Design the piece that joins a drone's leg to its skid. The skid is a 14 mm tube, bowed so that it touches the ground only at its ends. It must neither slide nor turn, and has a 3.4 mm cross hole square to the leg's face for that.

From the skid's axis, the leg's inner face lies 3 mm outboard. The leg is 8 mm thick, starts 12 mm up, and has 4.5 mm holes at 19 and 33 mm up, for M4 × 16 screws from outside. Keep within 12 mm below the axis, because the skid needs its travel.

A hard landing brings 276 N up through each of these. Mud, stubble and spray are normal. We'll need 400 a year.

An eye round the skid and a flat tab behind the leg do the whole job, and both lie in one profile. It is milled from 6061-T6, 18 mm long along the skid.

The eye is bored 14.2 mm so that the lug can be slid along the bowed tube to its place. The ring is 21 mm across, which leaves 3.4 mm of wall and reaches 10.5 mm below the axis. Its sides are cut flat, 20 mm apart, as seats for the head and nut of an M3 cross bolt. That bolt stops both sliding and turning.

The tab is 8 mm thick and tapped M4 right through at 19 and 33 mm. A 16 mm screw fills 8 mm of leg and 8 mm of thread, twice its diameter. A 3.2 mm fillet joins ring and tab.

The model, in build123d:

```python
"""Skid lug. The leg is screwed to its solid tab; a cross bolt keeps the skid in its eye.
The skid's axis is z; x points outboard, to the leg, and y up along it."""

from build123d import *

CHAMFER = 0.4  # lead-in at both ends of the eye's bore
CLEAR = {3: 3.4, 4: 4.5, 5: 5.5}  # clearance holes
SKID_SEAT = 14.2
FOOT_T, FOOT_RING, FOOT_FLAT, FOOT_TAB, FOOT_BOLTS, FOOT_H = 18, 10.5, 10, 8, (19, 33), 39
LEG_IN = 3
UP = (Align.CENTER, Align.CENTER, Align.MIN)
CUT = Mode.SUBTRACT


def outline(corners, plane=Plane.XY):
    """A sketch through corners (u, v) or (u, v, radius)."""
    with BuildSketch(plane) as sketch:
        turn = sum(a[0] * b[1] - a[1] * b[0] for a, b in zip(corners, corners[1:] + corners[:1]))
        Polygon(*[c[:2] for c in corners[::1 if turn > 0 else -1]], align=None)
        for u, v, radius in (c for c in corners if len(c) > 2 and c[2]):
            fillet(sketch.vertices().sort_by_distance((u, v, 0))[0], radius)
    return sketch.sketch


def rod(d, at, along, length, mode=Mode.ADD):
    with Locations(Plane(at, z_dir=along)):
        Cylinder(d / 2, length, align=UP, mode=mode)


def hole(d, at, along, depth):
    rod(d, at, along, depth, CUT)


def circles(part, d):
    return part.edges().filter_by(GeomType.CIRCLE).filter_by(lambda e: abs(e.radius - d / 2) < 1e-3)


def skid_lug_outline():
    back = LEG_IN - FOOT_TAB
    with BuildSketch() as sketch:
        add(outline([(back, 0), (LEG_IN, 0), (LEG_IN, FOOT_H, 1), (back, FOOT_H, 3)]))
        Circle(FOOT_RING)
        fillet(sketch.vertices().filter_by_position(Axis.Y, 1, FOOT_RING), 3.2)
        Rectangle(2 * FOOT_FLAT, 4 * FOOT_H, mode=Mode.INTERSECT)  # seats of the cross bolt and its nut
    return sketch.sketch


with BuildPart() as lug:
    extrude(skid_lug_outline(), FOOT_T / 2, both=True)
    Cylinder(SKID_SEAT / 2, FOOT_T, mode=CUT)
    chamfer(circles(lug, SKID_SEAT), CHAMFER)
    hole(CLEAR[3], (FOOT_FLAT, 0, 0), (-1, 0, 0), 2 * FOOT_FLAT)
    for up in FOOT_BOLTS:
        hole(4, (LEG_IN, up, 0), (-1, 0, 0), FOOT_TAB)

result = lug.part
```
